This block gives lift high up in a flooded robot hull, over the aft part of its deck. It should fill the space there as far as its neighbours allow. Stations y run aft from the bow, z up from the keel, x from the centreline; all in mm.

- Outside: a sheet skin of 198 inner radius about an axis at z = 95.
- Deck: top at z = 242, edges at x = ±98. Side blocks begin below z = 211.
- Next blocks at y = 962 and y = 1205.
- A thruster tunnel, 165 across, is centred at y = 1205.
- A cable plug stands on the deck at y = 995 and needs room for fingers, 70 × 86, centred at y = 985. Its 6 mm lead runs aft to the tunnel at z = 270, up to 25 off centre.
- M5 threads in the deck at x = ±83, y = 1130.
- Oil to 20 m deep, with explosive vapour above it. 20 a year.

Lift is the job, so the material is rigid closed-cell PVC foam of 150 kg/m³, sealed with antistatic paint because of the vapour. Foam mills fast, and at this volume a foaming mould would never pay.

The block follows the skin's 198 mm radius and reaches down past the deck's edges to z = 211, where the flanks add volume that a flat slab would miss. The tunnel takes a half-round out of its aft end. A 70 mm wide well goes right through for the plug, and a trough 84 mm wide with its floor at z = 262 leads the cable from there to the tunnel, below the hull's outline.

Foam creeps under a screw head. Each fixing hole is therefore 8.5 mm, for a metal sleeve that stands on the deck and takes the screw's pull, with a 16 mm counterbore down to z = 261 for head and washer.

The part in OpenSCAD (millimetres):

```openscad
// Aft float.

$fn = 96;

SIDES = [1, -1];  // port, starboard
HULL_R = 200;
AXIS_Z = 95;
SKIN_T = 2;
FLOAT_R = HULL_R - SKIN_T;
DECK_Z = 236;
DECK_T = 6;
DECK_HALF = 98;
DECK_TOP = DECK_Z + DECK_T;
BULKHEAD_Y = 962;  // front face
TUNNEL_Y = 1205;
TUNNEL_D = 165;
PLUG_WELL = [0, 985, 70, 86];  // centre and size: room for fingers round the deck plugs' sleeves
SEAM_Z = 211;
TOP_SCREW = [83, 1130];
TOP_SEAT_Z = 261;
FLOAT_BORE = 16;
FLOAT_HOLE = 8.5;
CHANNEL_HALF = 42;
CHANNEL_Z = 262;
CHANNEL = [812, TUNNEL_Y];

y0 = BULKHEAD_Y;
y1 = TUNNEL_Y;
crown = AXIS_Z + HULL_R;
eps = 1;

module window(x, y, width, height, radius = 12) {
    translate([x, y])
        offset(r = radius)
            square([width - 2 * radius, height - 2 * radius], center = true);
}

// Cuts from the crown down to z
module drilled(x, y, d, z) {
    translate([x, y, z])
        cylinder(d = d, h = crown - z);
}

// Section in x, z, with the deck's recess underneath
module hull_section() {
    difference() {
        intersection() {
            translate([0, AXIS_Z])
                circle(FLOAT_R, $fn = 360);
            translate([-HULL_R, SEAM_Z])
                square([2 * HULL_R, crown - SEAM_Z]);
        }
        translate([-DECK_HALF - 0.5, SEAM_Z - eps])
            square([2 * DECK_HALF + 1, DECK_TOP - SEAM_Z + eps]);
    }
}

difference() {
    translate([0, y1, 0])
        rotate([90, 0, 0])
            linear_extrude(y1 - y0)
                hull_section();

    drilled(0, TUNNEL_Y, TUNNEL_D, SEAM_Z - eps);

    translate([0, 0, CHANNEL_Z])
        linear_extrude(crown - CHANNEL_Z)
            window(0, (CHANNEL[0] + CHANNEL[1]) / 2, 2 * CHANNEL_HALF, CHANNEL[1] - CHANNEL[0], 14);

    translate([0, 0, DECK_Z])
        linear_extrude(crown - DECK_Z)
            window(PLUG_WELL[0], PLUG_WELL[1], PLUG_WELL[2], PLUG_WELL[3]);

    for (side = SIDES) {
        drilled(side * TOP_SCREW[0], TOP_SCREW[1], FLOAT_BORE, TOP_SEAT_Z);
        drilled(side * TOP_SCREW[0], TOP_SCREW[1], FLOAT_HOLE, DECK_Z);
    }
}
```
